One end of a test table's cradle is fixed lengthwise by its bearing pair; these rings do the fixing. The outer races are 125 mm in diameter and sit in a 125 mm bore. On each side of the pair a nominal 2 mm is left: inboard against the bore's shoulder, outboard against a clamp ring. One ring fills each gap. The clamp ring's flange stops on the end of the sleeve that holds the bore, so the two gaps together are fixed, at a nominal 4 mm. The fitter needs to alter their thickness to place the cradle between its arms.

The races' flat faces begin at 112 mm diameter, and nothing may touch the seals or the inner races inside that. The rings do not move. Axial load is about 1 kN from handling, besides the clamping. The surroundings are dry and greased, at 0 to 40 °C. Two per table make 40 a year.

Thickness and parallel faces are the whole job, so the last step is grinding. I laser-cut the rings from C45 sheet thicker than 2 mm and grind both faces to the thickness that the assembly asks for. What one ring gains, the other loses. Together they are left 0.02 to 0.04 mm thicker than the two gaps as measured with the bearings in place, or the clamp ring would stop on the sleeve without gripping the races. Sheet suits this better than the lathe, where so thin a ring is easily bowed by the chuck.

The outside is 124.5 mm, which drops into the 125 mm bore with 0.25 mm a side; the races do the centring. The bore is 112 mm, where the race's flat face begins, so the ring bears on the outer race only. That leaves about 2,000 mm² of face, and 1 kN adds 0.5 MPa. There are no holes, as the clamp ring holds everything. The finish is oil, which adds no thickness.

CAD program (FreeCAD, mm):

```python
"""Pitch shim."""

import FreeCAD as App
import Part
from FreeCAD import Vector

P_BEARING_OD = 125
SHIM_T = 2
P_RACE = 112
d = P_BEARING_OD - 0.5
thickness = SHIM_T
hole = P_RACE

plate = Part.makeCylinder(d / 2, thickness)
plate = plate.cut(Part.makeCylinder(hole / 2, thickness))

result = plate
Part.show(result)
```
